Background: vacuum fittings have to screw into two places on a lifting device, and neither wall is thick enough or free enough for a good thread.

Requirements for one part that suits both:
- Place A: the top of a 267 mm tank with a 6.35 mm wall. Place B: a flat 15 mm plate. Each has a 25 mm hole.
- It is joined airtight to the outside. Nothing may stick out inside the tank.
- It takes a male G3/4 fitting that enters 14 mm, square to the surface.
- Air passage of at least 18 mm.
- Full vacuum, plus the weight and tugging of a hose of 25 mm bore.
- The thread must stay true after the part is joined on.
- Quantity: 40 a year, two per device.

It is turned and tapped from S235 bar in one go, and welded on from outside.

A spigot 24.8 mm across and 6 mm long drops into the 25 mm hole and centres the socket. It is shorter than the 6.35 mm tank wall, so it stays out of the tank.

The body is 38 mm across, which leaves 5.8 mm of steel outside the G3/4 thread. On the round tank its flat shoulder stands off by 1.4 mm at two sides, and the weld closes that gap.

The thread is 17 mm long, for the 14 mm that a fitting enters. The body is 32 mm high, so the full thread ends 15 mm above the weld and is spared most of its heat. A 19.1 mm bore runs on through the spigot.

The part in FreeCAD (millimetres):

```python
"""Port socket."""

import FreeCAD as App
import Part
from FreeCAD import Vector

DRILL_POINT = 0.3  # height of a drill's cone, in diameters
SPIGOT_D = 24.8
SPIGOT_LENGTH = 6
SOCKET_BORE = 19.1

d = 38
height = 32
edge = 1
thread_d = 26.44
pitch = 1.814
core = 24.6
thread_depth = 17


def turn(profile):
    """Revolves (radius, z) corners about Z."""
    points = [Vector(x, 0, z) for x, z in profile]
    face = Part.Face(Part.makePolygon(points + points[:1]))
    return face.revolve(Vector(0, 0, 0), Vector(0, 0, 1), 360)


def socket_profile():
    r = d / 2
    return [(0, -SPIGOT_LENGTH), (SPIGOT_D / 2 - 0.5, -SPIGOT_LENGTH), (SPIGOT_D / 2, 0.5 - SPIGOT_LENGTH), (SPIGOT_D / 2, 0), (r, 0),
            (r, height - edge), (r - edge, height), (0, height)]


def tapped():
    r = core / 2
    depth = thread_depth + 3 * pitch
    tip = depth + DRILL_POINT * core
    return turn([(0, height), (thread_d / 2, height), (thread_d / 2, height - thread_depth), (r, height - thread_depth),
                 (r, height - depth), (0, height - tip)])


through = height + SPIGOT_LENGTH + 1
bore = Part.makeCylinder(SOCKET_BORE / 2, through, Vector(0, 0, height), Vector(0, 0, -1))

piece = turn(socket_profile())
piece = piece.cut(bore).cut(tapped())

result = piece.removeSplitter()
Part.show(result)
```
